- Task: join the piston rod of an air cylinder to the small pin of a universal joint above a moving robot platform. Low mass matters.
- Datum: axis of the 5 mm pin.
- Rod: comes from above with a 7/16-20 thread, 22 mm long, and a lock nut 11.5 mm high.
- Pin: held by clips whose inner faces are 14.3 mm from the centre.
- Bushes: two, 5 mm bore, 7 mm outside, 5 mm long with a 10 x 1 mm flange, on either side of a 14 mm cube with 0.1 mm of play each side.
- Platform's fork: turned by 90°, 25.2 mm over its ears, reaching 7 mm above the datum. Its floor is 14.5 mm below the datum.
- Tilt between the two forks: 40° each way.
- Thrust: 680 N downward, constant.
- 30 needed each year.

The clips limit the width over the ears to 28.6 mm, so the yoke is turned from 6061 to 28 mm. The ears and a 16.2 mm gap are then milled, and both bush seats are reamed in line.

The platform's fork rises to 13.5 mm above the pin at 40° of tilt, so the gap can end at 14 mm. The yoke's own ears end 6 mm below the pin and swing down to 13.6 mm, which clears the 14.5 mm floor.

Above the gap there are 9 mm of thread. That is short, but 680 N shears it with only about 5 MPa, and the nut still has its full height on the rod. The total is 23 mm above the pin. Each bush bears 340 N / (5 x 5 mm) = 14 MPa. The upper edge has a 4 mm chamfer.

The part in FreeCAD (millimetres):

```python
"""Rod yoke."""

import math

import FreeCAD as App
import Part
from FreeCAD import Vector

CROSS = 14
CROSS_PLAY = 0.1
SMALL_PIN = 5
SMALL_BUSH = (SMALL_PIN, 5, 10)
BUSH_WALL, BUSH_CHAMFER = 1, 0.8  # the seat's chamfer clears the flange's bend
FORK_GAP = CROSS + 2 * (CROSS_PLAY + BUSH_WALL)
YOKE_D = 28
YOKE_L = 30
EAR_LAND = 1
EAR_ROOT = 3
NARROW_EAR = 12
ROD_YOKE = dict(d=YOKE_D, length=23, throat=14, ear=NARROW_EAR, bush=SMALL_BUSH, taper=4)  # short under its nut; the gap ends just above the platform's fork at full tilt
ROD_THREAD = (11.11, 1.27)  # 7/16-20 UNF


def round_bar(d, z0, z1):
    return Part.makeCylinder(d / 2, z1 - z0, Vector(0, 0, z0))


def block(x, y, z):
    return Part.makeBox(x[1] - x[0], y[1] - y[0], z[1] - z[0], Vector(x[0], y[0], z[0]))


def seat(origin, inward, d, depth, mouth):
    """A hole that something fits into, with its lead-in."""
    hole = Part.makeCylinder(d / 2, depth, origin, inward)
    lead_in = Part.makeCone(d / 2 + mouth, d / 2, mouth, origin, inward)
    return hole.fuse(lead_in)


def rounded_outline(corners):
    """A face in the xz plane, from square corners (x, z, radius)."""
    points = [Vector(x, 0, z) for x, z, r in corners]
    bends = []
    for i, (x, z, r) in enumerate(corners):
        p = points[i]
        back = (points[i - 1] - p).normalize() * r
        ahead = (points[(i + 1) % len(points)] - p).normalize() * r
        bends.append((p + back, p + (back + ahead) * (1 - math.sqrt(0.5)), p + ahead))
    edges = []
    for i, (start, middle, end) in enumerate(bends):
        if corners[i][2]:
            edges.append(Part.Arc(start, middle, end).toShape())
        edges.append(Part.LineSegment(end, bends[(i + 1) % len(bends)][0]).toShape())
    return Part.Face(Part.Wire(edges))


def ear_outline(ear, throat):
    """Seen along the pin: rounded about it, and running out into the hub at the throat."""
    half = [(ear / 2, -ear / 2, ear / 2 - EAR_LAND), (ear / 2, throat, EAR_ROOT), (YOKE_D, throat, 0), (YOKE_D, YOKE_L, 0)]
    return rounded_outline(half + [(-x, z, r) for x, z, r in reversed(half)])


def bush_seats(bush):
    """In both ears of a fork, along y; the bushes go in from the gap."""
    return [
        seat(Vector(0, s * FORK_GAP / 2, 0), Vector(0, s, 0), bush[0] + 2 * BUSH_WALL, FORK_GAP, BUSH_CHAMFER)
        for s in (-1, 1)
    ]


def yoke(d, length, throat, ear, bush, taper):
    """The pin lies along y through the origin; the hub points up."""
    part = round_bar(d, -ear / 2, length)
    part = part.makeChamfer(taper, [e for e in part.Edges if e.CenterOfMass.z > length - 0.01])
    outline = ear_outline(ear, throat).translated(Vector(0, -d, 0))
    part = part.common(outline.extrude(Vector(0, 2 * d, 0)))
    part = part.cut(block((-d, d), (-FORK_GAP / 2, FORK_GAP / 2), (-ear, throat)))
    part = part.cut(round_bar(ROD_THREAD[0], throat, length))
    for hole in bush_seats(bush):
        part = part.cut(hole)
    return part.removeSplitter()


result = yoke(**ROD_YOKE)
Part.show(result)
```
